- The lower half of a cart's computer housing; it also guides the cooling air.
- Datum: on the steel carrier's underside, midway across and 188 behind its front edge; y runs rearward, z up.
- Carrier: x ±246, y -188 to 197; M4 nuts at x ±204, y -165, 1, 21 and 165. The screws at y 1 and 21 also hold two cable hooks under the floor.
- Below it: a 10 mm plate, x ±172, y -178 to 190, with the same 200 x 120 air opening and one for the cables.
- Column 96 x 60 at y 120; cable opening 80 x 28 at (2, 68).
- Lid: slips over the rim at z 138; inside 566 x 458 there.
- Rear wall: two 92 mm fans, screws at 82.5 pitch, x ±139, z 82. Front wall: 22 mm button at x -197, z 46.
- Air: 30 L/s, through carrier openings 200 x 120 at y -83 and slots at x ±214, y -150 to -30.
- Screws with 10 mm heads enter from below at x ±160, y -165 and 111.
- 100 a year, low tooling cost.

This is a deep, light cover with many openings. Vacuum-formed ABS of flame class V-0, 3 mm thick, suits 100 a year: one mould gives the shape, a router and a drilling jig the openings. Forming about doubles the sheet's area, so the sheet must start about 6 mm thick. The walls have 3 degrees of draft.

The floor lies flat against the carrier where the M4 screws hold it. In the middle it drops 12 mm as a belly, because the plate under the carrier is 10 mm thick; that leaves 2 mm of air. The belly bows further down toward its middle.

Air enters through 27 slots of 58 x 8 mm under the large opening and 18 of 36 x 7 mm at the sides. Together they have about 16,500 mm², so 30 L/s passes at 1.8 m/s. Slots 8 mm wide in the rear wall let the fans blow out while strips of wall remain as a guard.

The lid screws' heads pass through 12 mm holes. The column's opening leaves 1 mm all round. The button sits in an arched niche, and a recessed band runs round the lower sides and corners.

The model, in CadQuery:

```python
"""Tub. Room air enters by the floor, under the computer and beside it; two fans blow it out through the rear wall, 30 L/s and 10 K warmer."""

import math
import cadquery as cq

SIDES = (-1, 1)
FAR = 400  # reach of a cut that goes right through


def grid(dx, dy, x=0, y=0):
    """The corners of a pattern dx by dy about (x, y)."""
    return [(x + i * dx / 2, y + j * dy / 2) for j in SIDES for i in SIDES]


def row(count, pitch, middle=0):
    return [middle + (k - (count - 1) / 2) * pitch for k in range(count)]


CLEAR = {3: 3.4, 4: 4.5, 5: 5.5, 6: 6.6, 8: 9}  # ISO 273, medium
SKIN, TRIM = 3, 10  # wall of the formed ABS covers, and how far they are formed past their rims
STEP_ROUND, FLOOR_ROUND = (3.5, 1.3), (5, 2.6)  # outside and inside a formed step, and the edge of a floor
COLUMN_W = 96
COLUMN_D = 60
COLUMN_R = 6
COLUMN_Y = 120
COLUMN_HOLE = (COLUMN_W + 2, COLUMN_D + 2, COLUMN_R + 1)
DRIVER_HOLE = 12
TUB_HALF, TUB_Y, TUB_BOWS, TUB_CORNER = 283, (-240, 218), (20, 4), 28  # at the rim; the bows are front and back
TUB_RIM, TUB_DRAFT, BELLY, BELLY_HALF, KEEL = 138, 3, 12, 188, (14, 1800)  # the belly bows toward a keel: its depth and radius
BAND, BAND_TOP, TONGUE = 4, 28, (84, 108)  # the recessed lower band, and the half widths of the tongue that parts it
PC_BUTTON, PC_BUTTON_D, NICHE_R = (-197, 46), 22, 25
HOOK_X = 204
HOOK_Y = -15
HOOK_SCREWS = (16, 36)
LID_RIBS = row(4, 92, -27)
PILLARS = [(s * 160, y) for y in (LID_RIBS[0], LID_RIBS[-1]) for s in SIDES]
HOOK_BOLTS = [(s * HOOK_X, HOOK_Y + y) for s in SIDES for y in HOOK_SCREWS]
TUB_SCREWS = HOOK_BOLTS + grid(2 * HOOK_X, 330)
INTAKES, INTAKE = [(s * 214, y) for s in SIDES for y in row(9, 14, -90)], (36, 7)
TOP_FANS = [(s * 139, 82) for s in SIDES]
TOP_FAN = 92
TOP_FAN_PITCH = 82.5
FAN_SAG = 0.1
LOUVRE_W, LOUVRES = 8, [(2 * round(math.sqrt((TOP_FAN / 2 - 2) ** 2 - z**2)), z) for z in row(7, 12)]  # length and height of each
BELLY_PORT_AT, BELLY_PORT = (2, 68), (80, 28)
PC_Y = -83
GRILLE, GRILLE_SLOT = [(x, y) for x in row(3, 66) for y in row(9, 13, PC_Y)], (58, 8)


def outline(points, inset=0):
    """A polygon of corners (u, v) or (u, v, radius)."""
    corners = [cq.Vector(*point[:2]) for point in points]
    face = cq.Face.makeFromWires(cq.Wire.makePolygon(corners, close=True))
    for corner, (_, _, *radius) in zip(corners, points):
        if radius:
            vertex = min(face.Vertices(), key=lambda v: (v.Center() - corner).Length)
            face = face.fillet2D(radius[0], [vertex])
    wire = face.outerWire()
    return wire.offset2D(-inset, "intersection")[0] if inset else wire


def prism(wire, back=FAR):
    """An outline in (x, z), extruded from y = back to the far front."""
    view = cq.Workplane("XZ", origin=(0, back, 0))
    return view.newObject([wire.moved(cq.Location(view.plane))]).toPending().extrude(back + FAR)


def both_sides(points):
    """The right half of an outline, followed by its mirror image."""
    return [*points, *[(-u, *rest) for u, *rest in reversed(points)]]


def bowed(z, half, ends, bows, corner, inset=0):
    """Plan of a cover at height z: its front and back bulge by bows, and its corners are round."""
    y0, y1 = ends[0] + bows[0], ends[1] - bows[1]
    plan = (
        cq.Workplane("XY", origin=(0, 0, z))
        .moveTo(-half, y0)
        .threePointArc((0, ends[0]), (half, y0))
        .lineTo(half, y1)
        .threePointArc((0, ends[1]), (-half, y1))
        .close()
    )
    face = cq.Face.makeFromWires(plan.val())
    wire = face.fillet2D(corner, face.Vertices()).outerWire()
    return wire.offset2D(-inset)[0] if inset else wire


def creases(body, below=FAR, above=-FAR):
    """The sharp edges whose middles lie between two heights."""
    found = []
    for edge in body.edges().vals():
        middle = edge.positionAt(0.5)
        if above < middle.z < below:
            normals = [face.normalAt(middle) for face in edge.ancestors(body.val(), "Face").Faces()]
            if normals[0].dot(normals[-1]) < 0.95:
                found.append(edge)
    return found


def tub_blank(inset):
    """The tub's plan, drawn in toward its floor."""
    top = TUB_RIM + TRIM
    plan = bowed(-top, TUB_HALF, TUB_Y, TUB_BOWS, TUB_CORNER, inset)
    return cq.Workplane("XY").newObject([plan]).toPending().extrude(top + 2 * BELLY, taper=TUB_DRAFT).mirror("XY")


def tub_body(inset):
    """The tub as a solid: a core with a belly, under a jacket that leaves a band, a tongue and the button's niche."""
    floor, belly = -SKIN, -SKIN - BELLY
    x, z = PC_BUTTON

    profile = [(0, belly - KEEL[0], KEEL[1]), *both_sides([(BELLY_HALF - BELLY, belly, 8), (BELLY_HALF, floor, 5), (FAR, floor), (FAR, FAR)])]
    core = tub_blank(BAND + inset).intersect(prism(outline(profile, inset)))
    core = core.newObject(creases(core, TUB_RIM)).fillet(FLOOR_ROUND[bool(inset)])

    hem = [(TONGUE[0], belly - 5, 8), (TONGUE[1], BAND_TOP, 14), (FAR, BAND_TOP + 4), (FAR, FAR)]
    niche = [(x - NICHE_R - 4, 0), (x + NICHE_R + 4, 0), (x + NICHE_R - 2, z + NICHE_R, NICHE_R - 1), (x - NICHE_R + 2, z + NICHE_R, NICHE_R - 1)]
    body = (
        tub_blank(inset)
        .intersect(prism(outline(both_sides(hem), inset)))
        .cut(prism(outline(niche, -inset), back=0))
    )
    mouth = [
        e
        for e in creases(body, z)
        if e.geomType() == "LINE" and abs(e.tangentAt(0).y) > 0.99 and abs(e.positionAt(0.5).x - x) < 2 * NICHE_R
    ]
    body = body.newObject(mouth).fillet(7 - inset)
    steps = [e for e in creases(body, TUB_RIM) if abs(e.positionAt(0.5).y) > 1]
    body = body.newObject(steps).fillet(STEP_ROUND[bool(inset)])
    return body.union(core)


outer = tub_body(0)


def wall_seat(x, z, way):
    """The outside of the tub's front (way -1) or rear (way 1) wall at (x, z), its z pointing out of the tub."""
    solid = outer.val()
    line = cq.Edge.makeLine(cq.Vector(x, 0, z), cq.Vector(x, way * FAR, z))
    hit = max(line.intersect(solid).Vertices(), key=lambda v: way * v.Y)
    wall = min(solid.Faces(), key=lambda face: face.distance(hit))
    normal = wall.normalAt(hit.Center())
    return cq.Plane(hit.Center(), cq.Vector(0, 0, 1).cross(normal), normal)


def shifted(points, by):
    return [(x + by[0], y + by[1]) for x, y in points]


under = cq.Plane((0, 0, -FAR), (1, 0, 0), (0, 0, 1))

tub = outer.cut(tub_body(SKIN))
tub = tub.cut(cq.Workplane("XY", origin=(0, 0, TUB_RIM)).box(2 * FAR, 2 * FAR, FAR, centered=(True, True, False)))

width, depth, radius = COLUMN_HOLE
tub = tub.cut(cq.Workplane(under).center(0, COLUMN_Y).rect(width, depth).extrude(FAR).edges("|Z").fillet(radius))

for points, (length, width) in (([BELLY_PORT_AT], BELLY_PORT), (INTAKES, INTAKE), (GRILLE, GRILLE_SLOT)):
    tub = tub.cut(cq.Workplane(under).pushPoints(points).slot2D(length, width).extrude(FAR + SKIN))

for length, rise in LOUVRES:
    tub = tub.cut(cq.Workplane("XZ").pushPoints(shifted(TOP_FANS, (0, rise))).slot2D(length, LOUVRE_W).extrude(-FAR))

for x, z in TOP_FANS:
    tub = tub.cut(
        cq.Workplane(wall_seat(x, z, 1))
        .workplane(offset=-FAN_SAG)
        .rarray(TOP_FAN_PITCH, TOP_FAN_PITCH, 2, 2)
        .cylinder(4 * SKIN, CLEAR[4] / 2)
    )

for points, d in ((TUB_SCREWS, CLEAR[5]), (PILLARS, DRIVER_HOLE)):
    tub = tub.cut(cq.Workplane(under).pushPoints(points).circle(d / 2).extrude(2 * FAR))

tub = tub.cut(cq.Workplane(wall_seat(*PC_BUTTON, -1)).cylinder(4 * SKIN, PC_BUTTON_D / 2))

result = tub
```
